- Needed: 300 a year, two for each pallet truck.
- The part anchors the upper end of a gas spring that folds up the rider's platform.
- Datum: the underside and the straight front edge of a 12 mm steel deck.
- The spring's pivot axis is level and runs across the truck, 31 mm below the underside and 7 mm ahead of the edge.
- The pivot is a shoulder screw with an M10 thread, 16 mm long. The middle of the spring's eye lies 19.75 mm from the face that the screw seats on.
- Load: 750 N upward, swinging from 3 degrees one side of vertical to 7 degrees the other.
- Room: the body's skin is 42 mm ahead of the edge, and a steel channel starts 60 mm below the underside. The platform's arm, when folded up, stands straight ahead of the part, 21 mm from the edge at the underside's height and 22.8 mm at the pivot's.

The spring pushes beside the lug, not through it, so sideways bending sets the thickness. In a 12 mm plate the force acts 25.75 mm from the middle plane, which makes 19 N m. At the 35 mm wide root that is about 23 MPa. The same 12 mm gives the M10 thread more than one diameter of engagement, with no nut to hold.

The pivot lies ahead of the deck, so the plate leans forward from a root that ends flush with the edge. It reaches 17 mm past the edge and 41 mm down, clear of skin and channel, and stays about 5.5 mm behind the folded arm. At least 5 mm of steel surrounds the thread, and the free corners have a 9 mm radius.

It is laser-cut from S235, tapped, and welded under the deck. The hole goes right through, so one part serves both sides.

CAD program (build123d, mm):

```python
"""Gas spring lug, drawn lying flat: x points ahead, y up, and z through the thickness.

The deck's underside is at y = 365 and its front edge at x = 545.
"""

from math import acos, sin, tan
from build123d import *

GAS_ANCHOR = (552, 334)
DECK_Z = 365
DECK_X1 = 545
LUG_T = 12
CUT = Mode.SUBTRACT


def face_up(edges):
    face = Face(Wire(edges))
    return face if face.normal_at().Z > 0 else -face


def outline(*corners):
    """A face through corners (x, y) or (x, y, radius)."""
    points, ends = [Vector(c[0], c[1]) for c in corners], []
    for k, corner in enumerate(corners):
        p = points[k]
        u, v = (points[k - 1] - p).normalized(), (points[(k + 1) % len(points)] - p).normalized()
        r, half = corner[2] if len(corner) > 2 else 0, acos(max(-1, min(1, u.dot(v)))) / 2
        ends.append((p + u * r / tan(half), p + (u + v).normalized() * (r / sin(half) - r), p + v * r / tan(half)) if r else (p, None, p))
    edges = []
    for (a, middle, b), following in zip(ends, ends[1:] + ends[:1]):
        if middle is not None:
            edges.append(Edge.make_three_point_arc(a, middle, b))
        if (following[0] - b).length > 1e-6:
            edges.append(Edge.make_line(b, following[0]))
    return face_up(edges)


def pad(face, z0, z1, on=Plane.XY, mode=Mode.ADD, taper=0):
    """Extrudes a sketch from z0 to z1 of a plane."""
    on = on if isinstance(on, Plane) else Plane(on)
    extrude(on.offset(z0) * face, amount=z1 - z0, dir=on.z_dir, mode=mode, taper=taper)


def holes(d, spots, z0=-50, z1=50, on=Plane.XY):
    on = on if isinstance(on, Plane) else Plane(on)
    add([Solid.make_cylinder(d / 2, z1 - z0, Plane(on.from_local_coords((*p[:2], z0)), z_dir=on.z_dir)) for p in spots], mode=CUT)


with BuildPart() as p:
    x, z = GAS_ANCHOR
    pad(outline((DECK_X1 - 35, DECK_Z), (x - 14, z - 10, 9), (x + 10, z - 10, 9), (x + 10, z + 8, 9), (DECK_X1, DECK_Z)), 0, LUG_T)
    holes(10, [GAS_ANCHOR])

result = p.part
```
